Takes the motor's drive to the next shaft in a small gearbox, slowing it four to one on the way in. Datum: z = 0 on the gearbox's outer face, on the axis of a fixed 2 mm steel pin.

- Motor pinion: 9 teeth, module 0.5, 20 degrees, shift +0.4; 11.25 mm away, z = 9.4 to 12.1.
- Driven gear: 36 teeth, same module, shift -0.3; 12 mm away, z = 9.1 to 10.5.
- Housing: a 4.4 mm thrust face round the pin at z = 12.1, standing out from a floor at z = 12.8. A boss 12 mm away, 2.3 mm in radius, begins at z = 10.6.
- Next gear on the pin: back at z = 8.7, with a 4.4 mm recess 1.1 mm deep.
- Motor torque: up to 7 mN m stalled. This gear turns at up to 4,500 rpm unloaded.
- Greased; 24,000 a year.

The centre distances fix the teeth: 36 to meet the motor pinion at 11.25 mm, and 12 to drive the 36-tooth gear at 12 mm. Both sets are one acetal moulding, which runs on greased steel without a bush.

The large wheel is 1.1 mm wide, as it carries only 7 / 2.25 = 3 N. At 18.6 mm across, it passes the housing's boss with 0.4 mm to spare. The small set carries about 9 N. It is 2.1 mm long and overlaps its 1.4 mm mate at both ends, so end play doesn't narrow the mesh.

A gear this thin would tilt on its pin. A 3.8 mm hub, 1 mm long, therefore reaches into the next gear's recess and lengthens the bore from 3.2 to 4.2 mm. The bore is 2.1 mm. The gate is on the wheel's back, outside the thrust face, where its stub can't rub.

CAD program (CadQuery, mm):

```python
"""First gear."""

import math
import cadquery as cq

MODULE = 0.5
PRESSURE_ANGLE = 20
BACKLASH = 0.08
STAGES = ((9, 36, 0.4), (12, 36, 0.3), (16, 32, 0.1), (16, 32, 0.1))
TIP_LAND = 0.3 * MODULE
FIRST_GEAR_Z = (8.8, 10.9, 12)  # pinion's end, shoulder, wheel's back
FIRST_HUB_D, FIRST_HUB_L = 3.8, 1  # lengthens the first gear's bore, in a recess of the next gear on the pin
PIN_D = 2
PIN_CHAMFER = 0.2
BORE_PLAY = 0.1  # on the pin; with the play of the neighbouring shafts, no mesh opens by more than 0.15, at a contact ratio of 1.15 or more


def gear_outline(z, teeth, shift, half_pitch=False):
    """Involute teeth with round roots, with a tooth on +x, or a gap if turned by half a pitch."""
    pitch_r, alpha = MODULE * teeth / 2, math.radians(PRESSURE_ANGLE)
    base_r, root_r, tip_r = pitch_r * math.cos(alpha), pitch_r + MODULE * (shift - 1.25), pitch_r + MODULE * (shift + 1)
    thickness = MODULE * (math.pi / 2 + 2 * shift * math.tan(alpha)) - BACKLASH / 2

    def half_angle(r):
        phi = math.acos(min(base_r / r, 1))
        return thickness / (2 * pitch_r) + math.tan(alpha) - alpha - math.tan(phi) + phi

    while 2 * tip_r * half_angle(tip_r) < TIP_LAND:
        tip_r -= 0.01
    radii = [base_r + (tip_r - base_r) * part for part in (0, 0.15, 0.4, 0.7, 1)]
    step = 2 * math.pi / teeth

    def point(tooth, r, side):
        angle = (tooth + half_pitch / 2) * step + side * half_angle(r)
        return r * math.cos(angle), r * math.sin(angle)

    outline = cq.Workplane("XY", origin=(0, 0, z)).moveTo(*point(0, base_r, -1))
    for k in range(teeth):
        outline = (
            outline
            .spline([point(k, r, -1) for r in radii[1:]], includeCurrent=True)
            .threePointArc(point(k, tip_r, 0), point(k, tip_r, 1))
            .spline([point(k, r, 1) for r in radii[-2::-1]], includeCurrent=True)
            .threePointArc(point(k + 0.5, root_r, 0), point(k + 1, base_r, -1))
        )
    return outline.close()


def pinion_outline(z, stage, half_pitch=False):
    return gear_outline(z, STAGES[stage][0], STAGES[stage][2], half_pitch)


def wheel_outline(z, stage, half_pitch=False):
    return gear_outline(z, STAGES[stage][1], -STAGES[stage][2], half_pitch)


stage = 0
half_pitch = True

end, shoulder, back = FIRST_GEAR_Z
bore_r = (PIN_D + BORE_PLAY) / 2

wheel = wheel_outline(shoulder, stage, half_pitch).extrude(back - shoulder)
pinion = pinion_outline(end, stage + 1, half_pitch).extrude(shoulder - end)
hub = cq.Workplane("XY", origin=(0, 0, end)).circle(FIRST_HUB_D / 2).extrude(-FIRST_HUB_L)

result = (
    wheel.union(pinion).union(hub)
    .faces(">Z").workplane(origin=(0, 0, back)).hole(2 * bore_r)
    .edges(cq.selectors.NearestToPointSelector((0, 0, back))).chamfer(PIN_CHAMFER)
)
```
